On the left outer wing of a small aircraft the aileron stops short of the panel's end. The gap behind the wing's rear web must be filled with a fixed piece that carries on the wing's shape.

- It spans from 882.5 to 1,010 mm out from the panel's root; the aileron ends at 880.
- Wing section there: chord 304 falling to 290 mm, about 23 mm thick at the aileron's hinge line.
- The hinge line runs 70 mm ahead of the trailing edge. The wing's 1.3 mm skins end 7 mm ahead of it, and the web's rear face is 14 mm ahead.
- The aileron's 3 mm hinge rod is pushed in from the wing's outer end, along the hinge line, and must come out the same way.
- Air load is under 10 N, but people will grip it when carrying the wing.
- 120 a year.

Handling sets the strength here, not the air. I print it in nylon, which is tough at a thin edge and takes the tapering section without a tool.

The outer surface starts 6.6 mm ahead of the hinge line, leaving a 0.4 mm gap to the skins. From there a thinner tongue goes on under both skins to the web. It is bonded to all three, so a grip on the edge doesn't peel it from one face.

Inside it is hollow and open toward the web, which saves weight and lets the powder out. The hollow runs straight while the wing tapers. At the outer end the walls thin toward the rear to 1 mm; at the inner end they thin to 1.2 mm below and 2 mm above. The ends are 2 mm, and the last 16 mm to the trailing edge, growing to 19 mm at the inner end, is solid, because that is where it gets knocked.

A 4.5 mm bore runs right through along the hinge line. The 3 mm rod passes it freely, so the aileron can be taken off without disturbing this piece.

CAD program (CadQuery, mm):

```python
"""Left fixed trailing edge."""

import math
import cadquery as cq

BOND = 0.1  # glue line
ROOT_CHORD, TIP_CHORD, SWEEP = 400, 290, 83
THICK, CAMBER = 0.15, 0.04  # NACA 4415, straight underneath behind FLAT_FROM
FLAT_FROM = 0.45
WING_WALL = 1.3
PANEL = 1010
HINGE_FROM_TE = 70
HINGE_Z = 7.3
SHROUD, WEB_GAP = 7, 14  # the skins end, and the rear web stands, so far ahead of the hinge
WIRE_D = 3
FILLER = (882.5, PANEL)  # the fixed trailing edge beside the aileron


def aerofoil(s, thick, camber):
    """Height of the skin over the chord line at s * s of the chord: above for s > 0, below for s < 0."""
    x = s * s
    if camber and s < 0 and x > FLAT_FROM + 1e-9:
        start = aerofoil(-math.sqrt(FLAT_FROM), thick, camber)
        return start + (-0.0105 * thick - start) * (x - FLAT_FROM) / (1 - FLAT_FROM)
    half = 5 * thick * (0.2969 * abs(s) - 0.126 * x - 0.3516 * x**2 + 0.2843 * x**3 - 0.1015 * x**4)
    mean = camber * ((0.8 * x - x * x) / 0.16 if x < 0.4 else (0.2 + 0.8 * x - x * x) / 0.36)
    return mean + math.copysign(half, s)


def foil_points(chord, thick, camber, inset, reach=1):
    """Round a section in the yz plane, from below to above, with its leading edge at the origin."""
    def skin(s):
        return cq.Vector(0, chord * s * s, chord * aerofoil(s, thick, camber))

    points = []
    for k in range(-14, 15):
        s = k / 14 * reach
        way = (skin(s + 1e-4) - skin(s - 1e-4)).normalized()
        points.append(skin(s) + cq.Vector(0, way.z, -way.y) * inset)
    return points


def outer_section(x, inset=0):
    """A closed section. An inset one stops short of the trailing edge."""
    chord = ROOT_CHORD + (TIP_CHORD - ROOT_CHORD) * x / PANEL
    start = cq.Vector(x, SWEEP * x / PANEL, 0)
    points = [start + p for p in foil_points(chord, THICK, CAMBER, inset, 0.92 if inset else 1)]
    return cq.Wire.assembleEdges([
        cq.Edge.makeSpline(points, parameters=list(range(len(points)))),
        cq.Edge.makeLine(points[-1], points[0]),
    ])


def wing_body(inset=0):
    """The whole outer panel, running on past its ends."""
    sections = [outer_section(x, inset) for x in (-20, PANEL + 20)]
    return cq.Workplane(obj=cq.Solid.makeLoft(sections, True))


HINGE_Y = ROOT_CHORD - HINGE_FROM_TE
HINGE = (0, HINGE_Y, HINGE_Z)
HINGE_DIR = (PANEL, SWEEP + TIP_CHORD - ROOT_CHORD, 0)


def ahead_of(gap):
    """All that lies more than gap ahead of the panel's hinge line."""
    return (
        cq.Workplane(cq.Plane(origin=HINGE, xDir=HINGE_DIR, normal=(0, 0, 1)))
        .center(0, -500 - gap)
        .box(2400, 500, 200, centered=(True, False, True))
    )


def make_left_fixed_trailing_edge():
    def level(y, way, wall):
        return y, TIP_CHORD * aerofoil(way * math.sqrt((y - SWEEP) / TIP_CHORD), THICK, CAMBER) - way * wall

    front, rear = SWEEP + TIP_CHORD - HINGE_FROM_TE - WEB_GAP - 1, SWEEP + TIP_CHORD - 16
    length = FILLER[1] - FILLER[0]
    span = cq.Workplane(origin=(FILLER[0], 0, -50)).box(length, 500, 130, centered=False)
    hollow = (
        cq.Workplane("YZ", origin=(FILLER[0] + 2, 0, 0))
        .polyline([level(front, -1, 2.8), level(rear, -1, 1), level(rear, 1, 1), level(front, 1, 2.8)])
        .close()
        .extrude(length - 4)
    )
    wire_hole = (
        cq.Workplane(cq.Plane(origin=HINGE, xDir=(0, 0, -1), normal=HINGE_DIR))
        .circle((WIRE_D + 1.5) / 2)
        .extrude(PANEL + 5)
    )
    return (
        wing_body()
        .cut(ahead_of(SHROUD - 0.4))
        .union(wing_body(WING_WALL + BOND).intersect(ahead_of(0)))
        .cut(ahead_of(WEB_GAP - BOND))
        .intersect(span)
        .cut(hollow)
        .cut(wire_hole)
    )


result = make_left_fixed_trailing_edge()
```
